This piece joins a camera head to the motor that pans it, and carries the head in two ball bearings.

Heights are from the upper bearing's top face, which is flush with its block:
- Bearings 15 x 28 x 7 mm, touching each other, from 0 down to -14 mm.
- The motor's face is at -19 mm. Its 10 mm shaft reaches up to +10.9 mm and has a flat.
- The head's yoke, 40 mm wide, sits at +18.95 mm. Four M4 screws come down through it on a 26 mm circle.
- Pan range 170° each way; torque 3 N·m, 4.5 at peak.
- Worst load: a sideways knock of 100 N, 112 mm up.
- The piece must not draw out of the bearings when someone lifts the head.

For outdoor use. 40 a year.

The knock bends the spindle most where it leaves the upper bearing: 100 × 112 = 11.2 N·m. There it is a tube, 15 mm outside and 10 mm inside for the motor's shaft. On 266 mm³ the stress is 42 MPa, so 6061 aluminium is strong enough and saves weight at the top.

Above the bearings the spindle widens to a 36 mm flange that carries the yoke and takes four M4 threads, 9 mm deep. A 1 mm step, 19 mm across, rests on the inner ring only and holds the flange clear of the block. Below the bearings, a groove takes a circlip, which stops the spindle from drawing out of them.

An M5 hole through the flange's side, 7 mm up, takes a set screw onto the shaft's flat. The spindle ends at -17 mm, 2 mm above the motor.

Seat, groove and bore are turned in one chucking, so the bearings run true to the motor.

CAD program (build123d, mm):

```python
"""Pan spindle. The upper bearing's top face lies at z = PAN_TOP, which is 574.05."""

import math
from build123d import *

T19 = 19.05
PITCH = {3: 0.5, 4: 0.7, 5: 0.8, 6: 1, 8: 1.25, 10: 1.5, 14: 1.5}  # metric threads, coarse but for M14
BEARINGS = {"6004": (20, 42, 12, 27), "6801": (12, 21, 5, 14.9), "6804": (20, 32, 7, 23.8), "3903": (17, 30, 10, 21.2), "6902": (15, 28, 7, 19.2)}  # bore, outside, width, inner ring
X = Vector(1, 0, 0)
Z = Vector(0, 0, 1)
PAN_LOW = 555
YOKE_LOW = 593
PAN_TOP = PAN_LOW + T19
YOKE_PCD = 26


def frame(origin, z, x=None):
    return Plane(origin=origin, z_dir=z, x_dir=x).location


def ring(pcd, z=0, start=45, count=4):
    """Points on a bolt circle."""
    return [(pcd / 2 * math.cos(a), pcd / 2 * math.sin(a), z) for a in (math.radians(start + 360 * k / count) for k in range(count))]


def rounded(points):
    """Lines and tangent arcs through (x, y) or (x, y, radius)."""
    spots, edges = [Vector(*p[:2]) for p in points], []
    last = spots[0]
    for before, here, after, point in zip(spots, spots[1:], spots[2:] + [None], points[1:]):
        start = end = here
        if after is not None and len(point) > 2 and point[2]:
            back, on = (before - here).normalized(), (after - here).normalized()
            half = math.acos(back.dot(on)) / 2
            start, end = here + back * (point[2] / math.tan(half)), here + on * (point[2] / math.tan(half))
        if (start - last).length > 1e-6:
            edges.append(Edge.make_line(last, start))
        if start != end:
            edges.append(Edge.make_three_point_arc(start, here + (back + on).normalized() * (point[2] / math.sin(half) - point[2]), end))
        last = end
    return edges


def outline(points, plane=Plane.XY):
    """A closed shape with rounded corners."""
    seam = ((points[0][0] + points[-1][0]) / 2, (points[0][1] + points[-1][1]) / 2)
    face = Face(Wire(rounded([seam, *points, seam]))).clean()
    return plane * (face if face.normal_at().Z > 0 else -face)


def contour(steps, inside=False):
    """The (radius, z) corners of turned steps (diameter, from, to[, chamfer at from, chamfer at to])."""
    points, way = [], 1 if inside else -1
    for d, start, end, first, last in ((*s, 0, 0)[:5] for s in steps):
        points += [(d / 2 + way * first, start), (d / 2, start + first), (d / 2, end - last), (d / 2 + way * last, end)]
    return [p for p, q in zip(points, [None] + points) if p != q]


def turned(outside, inside=None):
    """Half the section of a turned piece."""
    hollow = contour(inside, True) if inside else [(0, outside[0][1]), (0, outside[-1][2])]
    return outline(contour(outside) + hollow[::-1], Plane.XZ)


def cut_round(profile, spots, along):
    tool = Solid.revolve(outline([(0, 0), *profile, (0, profile[-1][1])] if profile[-1][0] else [(0, 0), *profile], Plane.XZ), 360, Axis.Z)
    add([tool.moved(frame(spot, along)) for spot in spots], mode=Mode.SUBTRACT)


def drilled(d, spots, depth, along=-Z, lead=0):
    """Through holes, with a lead-in if they take a fit. At a thread's diameter they are tapped."""
    cut_round(([(d / 2 + lead, 0)] if lead else []) + [(d / 2, lead), (d / 2, depth)], spots, along)


def tapped(size, spots, depth, along=-Z):
    """Blind threads; the tap drill goes three pitches further."""
    core, floor = round(size - PITCH[size], 1) / 2, depth + 3 * PITCH[size]
    cut_round([(size / 2, 0), (size / 2, depth), (core, depth), (core, floor), (0, floor + 0.6 * core)], spots, along)


PAN_SEAT = PAN_TOP - 2 * BEARINGS["6902"][2]
PAN_SPINDLE_STEPS = [(15, PAN_SEAT - 3, PAN_SEAT - 1.1, 0.5, 0), (14.3, PAN_SEAT - 1.1, PAN_SEAT), (15, PAN_SEAT, PAN_TOP), (19, PAN_TOP, PAN_TOP + 1), (36, PAN_TOP + 1, YOKE_LOW, 0.5, 0.5)]
PAN_SPINDLE_BORE = [(10, PAN_SEAT - 3, YOKE_LOW, 0.4, 0.4)]
PAN_SET_Z = PAN_TOP + 7

with BuildPart() as spindle:
    revolve(turned(PAN_SPINDLE_STEPS, PAN_SPINDLE_BORE), Axis.Z)
    tapped(4, ring(YOKE_PCD, YOKE_LOW), 9)
    drilled(5, [(18, 0, PAN_SET_Z)], 18, -X)

result = spindle.part
```
